A toy's two eyes must show as red starbursts when the lamps behind them light, and this piece is the window they shine through. The datum is the neck axis at the head's underside, with z up and the face toward −y. The face is part of a sphere of 55 mm radius centred at y 41.2, z 3. Its opening is 21.2 mm wide at the lower corners (z 17.4), with a lower edge that arches up to z 19.7, and 18.4 mm wide near the top, which reaches z 27.4. Inside, a seat lies 1 mm under the face round the sides and lower edge. Two red chip lamps with a 120° beam sit at x ±4.3, z 22.4, y −3.2. Children will poke and pick at the piece indoors. It goes in from behind. One per toy makes 1,000,000 a year.

Clear red polycarbonate, injection moulded in a polished tool, gives the colour without paint and stands up to poking. The lens follows the face's curve and stands 0.5 mm proud, with a 0.4 mm radius round its edge. It clears the opening by 0.1 mm all round.

A flange 1 mm thick and up to 1 mm wide runs along the lower edge and the sides, where it narrows toward the lower corners. It is bonded to the seat from behind with a 0.05 mm glue gap, so a pull from outside can't draw the lens through the opening.

Each starburst is 20 round pits in the back face, 0.65 mm across and 0.18 mm deep: eight at 1.15 mm from the eye's centre, eight at 2.1 mm and four at 3.05 mm. They are moulded in, so they need no printing. The lamp is about 4.7 mm behind, and its beam covers them all. The lowest pit lies half behind the opening's edge, which I accept for the larger star.

The model, in build123d:

```python
"""Visor. A red lens. Each eye is a starburst of pits in its back, which catch the lamp's light; the lowest lies half behind the window's edge."""

import math
from build123d import *

DRAFT = 1
GLUE_GAP = 0.05
FACE_R, FACE_CENTRE = 55, (0, 41.2, 3)
VISOR_CORNER, VISOR_ARCH, VISOR_SHOULDER, VISOR_TOP, VISOR_R = (10.6, 17.4), 19.7, (9.2, 26.9), 27.4, 2.8
VISOR_PROUD, WINDOW_Y = 0.5, -4
VISOR_SEAT, VISOR_FLANGE = 1, 1  # depth of the seat under the face, and the flange's width and thickness
VISOR_BACK = -VISOR_SEAT - GLUE_GAP - VISOR_FLANGE
EYE_X, EYE_Z, DOT_D, DOT_DEPTH = 4.3, 22.4, 0.65, 0.18
EYE_RINGS = [(1.15, 8), (2.1, 8), (3.05, 4)]  # radius and number of the dots of a starburst


def across(y):
    """The sketch plane (x, z) at y; its normal points to the front."""
    return Plane.XZ.offset(-y)


def drafted(outline, plane, height, edge=0.0, angle=DRAFT):
    """Pads on a plane that narrow by their draft, with a radius round their tops."""
    pads = []
    for island in outline.faces():
        with BuildPart() as pad:
            extrude(island, height, dir=(0, 0, 1))
            draft([face for face in pad.faces() if abs(face.normal_at().Z) < 0.5], Plane.XY, angle)
            if edge:
                fillet(pad.edges().group_by(Axis.Z)[-1], edge)
        pads.append(pad.solid().moved(plane.location))
    return pads


def boxes(*spans, mirrored=False):
    """Rectangles (x0, x1, z0, z1), and their mirror images if asked."""
    with BuildSketch() as sketch:
        for x0, x1, z0, z1 in spans:
            with Locations(*[(side * (x0 + x1) / 2, (z0 + z1) / 2) for side in ((1, -1) if mirrored else (1,))]):
                Rectangle(x1 - x0, z1 - z0)
    return sketch.sketch


def visor_outline(inset=0.0):
    """The window as seen from the front: an arched trapezoid."""
    (x0, z0), (x1, z1) = VISOR_CORNER, VISOR_SHOULDER
    with BuildSketch() as outline:
        with BuildLine():
            ThreePointArc((-x0, z0), (0, VISOR_ARCH), (x0, z0))
            SagittaArc((x0, z0), (x1, z1), -0.2)
            ThreePointArc((x1, z1), (0, VISOR_TOP), (-x1, z1))
            SagittaArc((-x1, z1), (-x0, z0), -0.2)
        make_face()
        if inset:
            offset(amount=-inset, kind=Kind.INTERSECTION)
        fillet(outline.vertices().sort_by(Axis.Y)[-2:], VISOR_R - inset)
        fillet(outline.vertices().sort_by(Axis.Y)[:2], 0.6)
    return outline.sketch


def visor_flange(play=0.0):
    """The flange round the visor's sides and lower edge, as seen from the front."""
    with BuildSketch() as flange:
        add(visor_outline(-VISOR_FLANGE - play))
        add(boxes((-VISOR_CORNER[0] - play, VISOR_CORNER[0] + play, VISOR_CORNER[1] - 0.6 - play, VISOR_TOP - 1.2 + play)), mode=Mode.INTERSECT)
    return flange.sketch


def on_face(outline, low, high):
    """A slab of the face's curve under a front view's outline, from low to high above the face, with the window's draft."""
    with BuildPart() as slab:
        add(drafted(outline, across(WINDOW_Y), 10))
        with Locations(FACE_CENTRE):
            Sphere(FACE_R + high, mode=Mode.INTERSECT)
            Sphere(FACE_R + low, mode=Mode.SUBTRACT)
    return slab.part


def face_plane(x, z, level):
    """The plane that touches the face's curve, at level above it, at this place of the front view."""
    centre = Vector(FACE_CENTRE)
    out = Vector(x, -math.sqrt((FACE_R + level) ** 2 - x**2 - (z - centre.Z) ** 2), z - centre.Z)
    return Plane(centre + out, z_dir=out)


pit_r = (DOT_D**2 / 4 + DOT_DEPTH**2) / (2 * DOT_DEPTH)
with BuildPart() as visor:
    add(on_face(visor_outline(0.1), VISOR_BACK, VISOR_PROUD))
    fillet(visor.faces().filter_by(GeomType.SPHERE).sort_by(Axis.Y)[0].edges(), 0.4)
    add(on_face(visor_flange(), VISOR_BACK, VISOR_BACK + VISOR_FLANGE))  # bonded behind the window
    dots = [Vector(side * EYE_X, EYE_Z) + Vector(radius, 0).rotate(Axis.Z, 360 * k / count) for side in (1, -1) for radius, count in EYE_RINGS for k in range(count)]
    with Locations(*[face_plane(dot.X, dot.Y, VISOR_BACK).offset(DOT_DEPTH - pit_r) for dot in dots]):
        Sphere(pit_r, mode=Mode.SUBTRACT)

result = visor.part
```
